We need a retainer for the objective lens of an infrared pyrometer.

- The lens is 20 mm across and weighs 5 g. It rests on a ledge in a brass barrel and is put in from the front. Its front has a flat rim outside 17 mm diameter; inside that, the glass bulges 0.9 mm forward.
- Datum is the flat rim. The barrel has an M22 x 0.75 inside thread from 1.5 mm to 18.85 mm ahead of it.
- Customers screw protective windows into the same thread from the front. Leave them the front 10 mm.
- Light needs a clear opening of 15 mm, and stray reflections disturb the reading.
- The glass must not be strained, yet the retainer must stay put while windows are changed.
- It works at up to 60 °C.
- One goes into each instrument, and we build 600 a year.

The barrel already has a thread in front of the lens, so the retainer is a ring with an M22 x 0.75 outside thread. It is turned from 6061 and anodised black, to keep reflections down beside the lens.

The bore is 17 mm. The ring therefore presses only on the flat rim, the bulging glass stands free inside it, and the 15 mm light path is clear.

It is 7 mm long. The first 1.5 mm lies before the thread begins, which leaves 5.5 mm in it. In front, 18.85 − 7 = 11.85 mm of thread stays free for a protective window.

A ring that bears on glass cannot be done up hard, so its thread is locked with adhesive instead. Light tightening needs only a simple grip: a slot 2 mm wide and 1 mm deep, milled across the front face, for a flat blade.

CAD program (OpenSCAD, mm):

```openscad
// Lens ring.

$fn = 96;

SLIDE_BORE = 17;
LENS_M = 22;
LENS_RING_L = 7;
LENS_SLOT_W = 2;
LENS_SLOT_H = 1;
LENS_RING_C = 0.5;
eps = 0.01;

module half_section() {
    polygon([
        [SLIDE_BORE / 2, 0],
        [LENS_M / 2 - LENS_RING_C, 0],
        [LENS_M / 2, LENS_RING_C],
        [LENS_M / 2, LENS_RING_L - LENS_RING_C],
        [LENS_M / 2 - LENS_RING_C, LENS_RING_L],
        [SLIDE_BORE / 2, LENS_RING_L]
    ]);
}

module ring() {
    difference() {
        rotate_extrude() half_section();
        translate([-(LENS_M + 2) / 2, -LENS_SLOT_W / 2, LENS_RING_L - LENS_SLOT_H])
            cube([LENS_M + 2, LENS_SLOT_W, LENS_SLOT_H + eps]);
    }
}

ring();
```
